One flat piece closes the back of a robot's torso and ties its inner parts together. x is from the middle, z from the bottom edge. The torso is 222 wide up to z 325, narrowing to 194 at 430.

M3 threads meet it from the side walls (±107; 35, 82), shelf (0, ±95; 119), top (±60; 426) and shoulder mounts (±78.3, 401.2; ±99, 323.9), and M4 from the floor (0, ±60; 6). A 4 mm dowel locates each mount at ±88.6, 362.6.

It carries a computer of 0.8 kg (M3: ±45; 195, 285), the battery socket (M3: ±22; 70), a brake resistor that needs cooling (M4: −95, −65; 282), and a thin outer cover (M3: ±86; 140, 270, 412). Leg leads with their plugs leave near ±41, 38.

Each shoulder drive twists its mount with up to 105 N m, shared with the front wall 166 mm away. Twenty a year; weight matters.

All the neighbours meet one plane, so this is a 6 mm plate of 6061, milled to the torso's outline and painted. Milling also gives the sunk heads and pockets that a laser cannot.

The load is small for such a plate. 105 N m over 166 mm is 630 N. Even the narrowest side rail, 11 × 6 mm, sees under 10 MPa of plain pull from it. So most of the middle is cut away: windows beside and behind the computer, one above the shelf, and a large one between the shoulders. The computer's window keeps four lugs for its screws.

To each side of the computer's window a band 36 mm high stays, at z 262 to 298. It gives the brake resistor metal to spread its heat into. The resistor's seat there, 38 × 25 mm on the inner face, must be masked from the paint: a coat of 0.06 mm at 0.2 W/mK would add about 0.3 K for each watt.

Behind the battery the plate stays closed, but pockets take it down to 2 mm. The full thickness remains around the socket's screws. Two slots of 28 × 48 mm pass the leg leads with their plugs. The M3 heads are sunk 3.2 mm, so that the cover lies flat. The dowel holes are reamed to 4.03 mm.

CAD program (CadQuery, mm):

```python
"""Back frame."""

import math
import cadquery as cq

SIDES = (-1, 1)
SHOULDER, SHOULDER_RISE = (191, -8, 390), 15
CLEAR = {3: 3.4, 4: 4.5}
COUNTERBORE = {3: 6.2}
DOWEL_HOLE = 4.03
HALF_WIDTH, BACK_Y, TORSO_HEIGHT, FRAME = 111, 98, 430, 6
TAPER_Z, TOP_HALF, TOP_PLATE = 325, 97, 8
SHELF_Z = (114, 124)
SIDE_SCREW_X = 107
SIDE_SCREW_LEVELS = (35, 82)
DECK_SCREW_Z = 6
SHELF_SCREWS, TOP_SCREWS, BACK_DECK_SCREWS = (-95, 0, 95), (-60, 60), (-60, 0, 60)
MOUNT_FACE = 68
MOUNT_FLANGE = (-43, -33)
MOUNT_SCREW = 40
COMPUTERS = {"Motion computer": (112, 36, 232), "Navigation computer": (110, 58, 240)}  # side, depth, level
COMPUTER_SCREWS = 90
BRAKE, BRAKE_SCREWS = (-80, 282, 38, 25, 12), 30  # x, z, length, width, height
LEG_CABLES = (41, 38, 28, 48)
SOCKET = (56, 22, 70)
BACK_COVER_SCREWS = [(x, z) for x in (-86, 86) for z in (140, 270, 412)]


def both(half):
    """A whole outline from its right half."""
    return [*half, *[(-x, z) for x, z in reversed(half)]]


def outline(corners, radius):
    """A cutter through the frame with round corners."""
    return (
        cq.Workplane("XZ", origin=(0, BACK_Y, 0))
        .polyline(corners).close()
        .extrude(FRAME)
        .edges("|Y").fillet(radius)
    )


def window(centres, length, width, radius=8, floor=0):
    """Cutters for equal windows, open to the inside; a floor is left at the back."""
    return (
        cq.Workplane("XZ", origin=(0, BACK_Y - floor, 0))
        .pushPoints(centres)
        .rect(length, width)
        .extrude(FRAME - floor)
        .edges("|Y").fillet(radius)
    )


def mount_point(side, up=0):
    """(x, z) on a shoulder mount's flange, that far up along the tilted mount."""
    rise = math.radians(SHOULDER_RISE)
    reach = MOUNT_FACE - sum(MOUNT_FLANGE) / 2
    return (
        side * (SHOULDER[0] - reach * math.cos(rise) - up * math.sin(rise)),
        SHOULDER[2] - reach * math.sin(rise) + up * math.cos(rise),
    )


level = COMPUTERS["Navigation computer"][2]

# It leaves a lug for each of the four screws.
computer_window = outline(
    both([(x, level + z) for x, z in ((35, -50), (35, -37), (48, -37), (48, 37), (35, 37), (35, 52))]), 6.2
)

frame_screws = (
    [(s * SIDE_SCREW_X, z) for s in SIDES for z in SIDE_SCREW_LEVELS]
    + [(x, sum(SHELF_Z) / 2) for x in SHELF_SCREWS]
    + [(x, TORSO_HEIGHT - TOP_PLATE / 2) for x in TOP_SCREWS]
    + [mount_point(s, v * MOUNT_SCREW) for s in SIDES for v in (-1, 1)]
)
computer_screws = [(a * COMPUTER_SCREWS / 2, level + b * COMPUTER_SCREWS / 2) for a in (-1, 1) for b in (-1, 1)]
socket_screws = [(s * (SOCKET[0] / 2 - 6), SOCKET[2]) for s in SIDES]
brake_screws = [(BRAKE[0] + s * BRAKE_SCREWS / 2, BRAKE[1]) for s in SIDES]
sunk_screws = frame_screws + computer_screws + socket_screws

result = (
    cq.Workplane("XZ", origin=(0, BACK_Y, 0))
    .polyline(both([(HALF_WIDTH, 0), (HALF_WIDTH, TAPER_Z), (TOP_HALF, TORSO_HEIGHT)])).close()
    .extrude(FRAME)
    .cut(computer_window)
    .cut(window([(s * 78, 224) for s in SIDES], 44, 76))
    .cut(outline(both([(88, 298), (66, 414)]), 8))
    .cut(window([(0, 154)], 156, 44))
    .cut(window([(s * LEG_CABLES[0], LEG_CABLES[1]) for s in SIDES], *LEG_CABLES[2:]))
    .cut(window([(s * 78, 62) for s in SIDES], 40, 92, floor=2))
    .cut(window([(0, 97)], 104, 22, floor=2))
    .cut(window([(0, 35)], 48, 38, floor=2))
    .pushPoints(sunk_screws).circle(COUNTERBORE[3] / 2).cutBlind(3.2)
    .pushPoints(sunk_screws).circle(CLEAR[3] / 2).cutBlind(FRAME)
    .pushPoints([(x, DECK_SCREW_Z) for x in BACK_DECK_SCREWS]).circle(CLEAR[4] / 2).cutBlind(FRAME)
    .pushPoints(BACK_COVER_SCREWS).circle(3 / 2).cutBlind(FRAME)
    .pushPoints([mount_point(s) for s in SIDES]).circle(DOWEL_HOLE / 2).cutBlind(FRAME)
    .pushPoints(brake_screws).circle(4 / 2).cutBlind(FRAME)
)
```
